The toggle that closes a vacuum breaker's contact pushes at a slant, so the pin at its upper end is guided by a roller on each side, which runs up and down in a slot of a steel cheek. Each roller turns on a steel journal of 13.95 mm, between a fork's face and a stop 8.9 mm further out; the 4 mm cheek stands from 4.6 to 8.6 mm from the fork, is 36 mm wide at the slot's lower end, and gets a slot cut to suit the roller. The travel is 12 mm, and the side load peaks as the contacts touch, at 1.4 kN x tan 13.5° / 2 = about 170 N a roller; 9,000 are needed a year, for 10,000 operations in a closed, greased mechanism.

With 12 mm of travel, a roller of 19 mm makes only a fifth of a turn, so it needs no rolling bearing. A plain bore of 14 mm on the journal does, with 0.05 mm of play. The pressure there is low: 170 N / (14 x 4 mm) = 3 MPa, counted over the cheek's width alone.

The outside runs on the narrow edge of a 4 mm plate. I therefore turn the ring from 16MnCr5, case-harden it and grind it inside and out, which gives a hard track over a tough core. The wall is 2.5 mm. At 19 mm across, with 0.2 mm of play in the slot, the cheek keeps 8.4 mm of steel on each side.

The roller is 8.6 mm long, more than twice the cheek's thickness. It fills the space between fork and stop except for 0.3 mm, so it always covers nearly all of the cheek's edge and needs no spacer. Both outer rims have 0.5 mm chamfers.

CAD program (CadQuery, mm):

```python
"""Guide roller."""

import cadquery as cq

WRIST_D = 14
LINK_T, LINK_PLAY, TWIN_T, CHEEK_T, CHEEK_Y = 10, 0.8, 5, 4, 15  # the play takes up the scatter of rolled plate
TWIN_Y = (LINK_T + LINK_PLAY) / 2 + TWIN_T
GUIDE_ROLLER_D = 19
WRIST_Y = CHEEK_Y + CHEEK_T + 0.3  # of the wrist pin's head and washer


def break_ends(part, size=0.5):
    """Chamfers the outer rims at both ends of a turned piece."""
    return part.faces("<Z or >Z").edges("%CIRCLE").chamfer(size)


outside = GUIDE_ROLLER_D
inside = WRIST_D
length = WRIST_Y - TWIN_Y - 0.3
edge = 0.5

part = cq.Workplane("XY").circle(outside / 2).extrude(length)
part = break_ends(part, edge)

result = part.faces(">Z").workplane().hole(inside)
```
